This is the liquid chamber on one side of a diaphragm pump. Origin: centre of the diaphragm joint, z outward, y up.

- Diaphragm rim 197 mm across, eight M8 fasteners on a 178 mm circle, first at 22.5 degrees. Its bead, radius 80.5, is 2.4 wide and 2 high. Free inside radius 75.
- At full stroke the diaphragm's plate, 88 mm across, reaches z = 15.6 at its rim and 23.6 on its 36 mm hexagon.
- Valve plates lie on z = 54: suction port at y = 38, discharge at y = -60.5. Each has M8 screws at x = ±36.5, 20.5 below and 43 above its port.
- Suction flap, 42 wide, hinges at y = 62 and swings 45 degrees inward; a seal 2 wide and 2.5 high surrounds it.
- Discharge valve: M6 studs at x = ±15, y = -25.5, O-rings 6 x 1.5; port O-ring 41 x 2.5.
- Lumps of 20 mm must pass from port to port.
- 8.6 bar, oily water, 70 °C. 4,000 a year.

The lumps shape this part. With the plate fully out, a plain dome with its roof at 31 mm leaves only 7.4 mm above the hexagon. I run a channel 30 mm wide down the roof from suction to discharge, 49 mm deep. That gives 25.4 mm over the hexagon and keeps 5 mm of metal below the valve face, or 3 mm under its grooves.

It is sand cast in A356 with the flange down, over a core for the dome, then faced, drilled and tapped from both sides.

Pressure inside the bead pushes with 17.5 kN, or 2.2 kN a fastener. At the sides the flange is 11 mm thick, so four bolts go right through. At top and bottom the valve pad stands over the holes, so those four are blind M8 threads, 18 mm deep. They end well short of the valve screws' threads coming from the other face.

Grooves 3 mm wide and 2 mm deep take the bead, the port O-ring and the flap's seal.

The part in CadQuery (millimetres):

```python
"""Outer chamber."""

from math import acos, atan2, cos, hypot, radians, sin
import cadquery as cq

DRAFT = 1.5
SAND_STOCK = 2
PITCH = {6: 1, 8: 1.25}
TAP_DRILL = {6: 5, 8: 6.8}
CLEAR = {8: 9}
GROOVE_W, GROOVE_DEPTH = 3, 2  # grooves for a cord of 2.5


def pair(x, y):
    return [(x, y), (-x, y)]


def four(x, y):
    return pair(x, y) + pair(x, -y)


RIM_R = 98.5
BOLT_R = 89
FLANGE = 11
OUTER_L = 54
DOME_R = 82.5
BOLT_A, BOLT_B = BOLT_R * sin(radians(22.5)), BOLT_R * cos(radians(22.5))
RIM_SCREWS = four(BOLT_A, BOLT_B)
RIM_BOLTS = four(BOLT_B, BOLT_A)
FREE_R, DOME_ROOF, CHANNEL_W, CHANNEL_ROOF = 75, 31, 30, 49
BEAD_R = 80.5
SUCTION_Y = 38
DISCHARGE_Y = -60.5
BOSS_X = 36.5
BOSS_LOW = -20.5
BOSS_HIGH = 43
BOSS_R = 9
ELBOW_SCREWS = pair(BOSS_X, BOSS_LOW) + pair(BOSS_X, BOSS_HIGH)
SEAT_EDGE = [(0, 33, 70), (BOSS_X, BOSS_LOW, BOSS_R), (BOSS_X + 4, BOSS_LOW + 13, -4),
             (BOSS_X + 4, BOSS_HIGH - 13, -4), (BOSS_X, BOSS_HIGH, BOSS_R), (18, 37, 20), (0, 37.5, 20)]
WINDOW, SEAL_LINE = [(0, 0, 26), (17, 41, 6)], [(0, -1, 31), (17, 41, 11)]  # round the flap
PORT_GROOVE_R = 21.75
STUDS = pair(15, 35)
STUD_GLAND = (10, 1.2)
BORE_D = 34
STUD_THREAD = (6, 11)
RIM_THREAD = (8, 18)
ELBOW_THREAD = (8, 16)


def outline(*corners):
    """A polygon of corners (x, y), or (x, y, radius) where they are rounded."""
    sketch = cq.Sketch().polygon([c[:2] for c in corners + corners[:1]])
    for x, y, radius in (c for c in corners if len(c) == 3):
        sketch = sketch.reset().vertices(cq.selectors.NearestToPointSelector((x, y, 0))).fillet(radius)
    return sketch.reset()


def belt(workplane, circles, grow=0):
    """The outline that runs anticlockwise round circles (x, y, r), hollow where r is negative."""
    circles = [*circles, *[(-x, y, r) for x, y, r in reversed(circles) if x]]
    wheels = [(x, y, r + grow) for x, y, r in circles]
    spans = []
    for (xa, ya, ra), (xb, yb, rb) in zip(wheels, wheels[1:] + wheels[:1]):
        angle = atan2(yb - ya, xb - xa) - acos((ra - rb) / hypot(xb - xa, yb - ya))
        nx, ny = cos(angle), sin(angle)
        spans.append(((xa + nx * ra, ya + ny * ra), (xb + nx * rb, yb + ny * rb)))
    workplane = workplane.moveTo(*spans[0][0])
    for (_, end), (onward, _) in zip(spans, spans[1:] + spans[:1]):
        workplane = workplane.lineTo(*end).tangentArcPoint(onward, relative=False)
    return workplane.close()


def turn(*profile, on="XZ"):
    """Revolves corners (r, z) about the upright axis of a plane."""
    return cq.Workplane(on).placeSketch(outline(*profile)).revolve(360, (0, 0, 0), (0, 1, 0))


def drill(part, plane, points, d, depth):
    return part.copyWorkplane(plane).pushPoints(points).hole(d, depth)


def tap(part, plane, points, d, depth):
    """Blind threads, drilled two pitches deeper."""
    part = drill(part, plane, points, TAP_DRILL[d], depth + 2 * PITCH[d])
    return drill(part, plane, points, d, depth)


def above(z, y=0):
    return cq.Workplane("XY", origin=(0, y, z))


def below(z, y=0):
    return cq.Workplane(cq.Plane(origin=(0, y, z), xDir=(-1, 0, 0), normal=(0, 0, -1)))


def face_to(part, low, high):
    """Machines a casting to its two joint faces."""
    return part.intersect(above(low).rect(3 * RIM_R, 3 * RIM_R).extrude(high - low))


def ring_groove(part, plane, radius):
    ring = plane.circle(radius + GROOVE_W / 2).circle(radius - GROOVE_W / 2).extrude(-GROOVE_DEPTH)
    return part.cut(ring)


def port_face(part, plane):
    """Upstream of a seat: stud threads and O-ring grooves"""
    part = ring_groove(part, plane, PORT_GROOVE_R)
    part = tap(part, plane, STUDS, *STUD_THREAD)
    return drill(part, plane, STUDS, *STUD_GLAND)


def flap_face(part, plane):
    """Downstream of a seat: the groove of the seat seal"""
    band = belt(belt(plane, SEAL_LINE, GROOVE_W / 2), SEAL_LINE, -GROOVE_W / 2)
    return part.cut(band.extrude(-GROOVE_DEPTH))


def outer_chamber_body():
    pad = [(x, y + DISCHARGE_Y, r) for x, y, r in SEAT_EDGE[:5]] + [(x, y + SUCTION_Y, r) for x, y, r in SEAT_EDGE[1:]]
    centre = cq.Vector(0, 0, OUTER_L + 1 - DOME_R)

    def pad_meets_dome(edge):
        ends = edge.startPoint(), edge.endPoint()
        return edge.Center().z > 0.01 and all(abs((p - centre).Length - DOME_R) < 0.01 for p in ends)

    def foot(edge):
        return abs(edge.Center().z - FLANGE) < 0.01 and edge.startPoint().Length < RIM_R + 5

    def rim(edge):
        return (abs(edge.Center().z - FLANGE) < 0.01 and edge.Length() > 50
                and edge.geomType() == "CIRCLE" and edge.radius() > RIM_R - 1)

    dome = above(centre.z).sphere(DOME_R).rotate((0, 0, 0), (0, 0, 1), 90)
    body = dome.cut(above(0).rect(3 * DOME_R, 3 * DOME_R).extrude(-2 * DOME_R))
    body = body.union(belt(above(0), pad, 1).extrude(OUTER_L + SAND_STOCK, taper=1.1))
    body = body.edges().filter(pad_meets_dome).fillet(2.5)
    body = body.union(above(FLANGE).circle(RIM_R + 10).extrude(-FLANGE - SAND_STOCK))
    body = body.edges().filter(foot).fillet(2)
    body = body.intersect(
        turn((0, -SAND_STOCK), (RIM_R + 0.3, -SAND_STOCK), (RIM_R - 1, OUTER_L + 5), (0, OUTER_L + 5)))
    return body.edges().filter(rim).fillet(2)


def outer_chamber_room():
    """The dome, the suction window, the discharge port and a channel that leads solids past the plate"""
    top = OUTER_L + SAND_STOCK
    channel = outline(*pair(CHANNEL_W / 2 + 1, FLANGE + 1), (-CHANNEL_W / 2, CHANNEL_ROOF, 11), (CHANNEL_W / 2, CHANNEL_ROOF, 11))
    room = cq.Workplane("XZ", origin=(0, DISCHARGE_Y, 0)).placeSketch(channel).extrude(DISCHARGE_Y - SUCTION_Y)
    for x, y in STUDS:
        upright = cq.Plane(origin=(x, y + DISCHARGE_Y, OUTER_L), xDir=(x, 0, 0), normal=(0, -x, 0))
        room = room.cut(turn((0, -16.5), (5.8, -16.5, 5.5), (6.3, 0), (0, 0), on=upright))
    return (
        room
        .union(turn((0, -SAND_STOCK), (FREE_R + 3, -SAND_STOCK), (FREE_R - 3, 2, 4), (62, 20, 40), (50, DOME_ROOF, 15), (0, DOME_ROOF)))
        .union(belt(below(top, SUCTION_Y), WINDOW, 0.5).extrude(top - FLANGE, taper=DRAFT))
        .union(below(top, DISCHARGE_Y).circle(BORE_D / 2).extrude(top - FLANGE, taper=DRAFT))
    )


suction, discharge = (above(OUTER_L, y) for y in (SUCTION_Y, DISCHARGE_Y))
chamber = outer_chamber_body().cut(outer_chamber_room())
chamber = face_to(chamber, 0, OUTER_L)
chamber = ring_groove(chamber, below(0), BEAD_R)
chamber = drill(chamber, below(0), RIM_BOLTS, CLEAR[8], FLANGE)
chamber = tap(chamber, below(0), RIM_SCREWS, *RIM_THREAD)
for valve in suction, discharge:
    chamber = tap(chamber, valve, ELBOW_SCREWS, *ELBOW_THREAD)
chamber = flap_face(chamber, suction)
chamber = port_face(chamber, discharge)

result = chamber
```
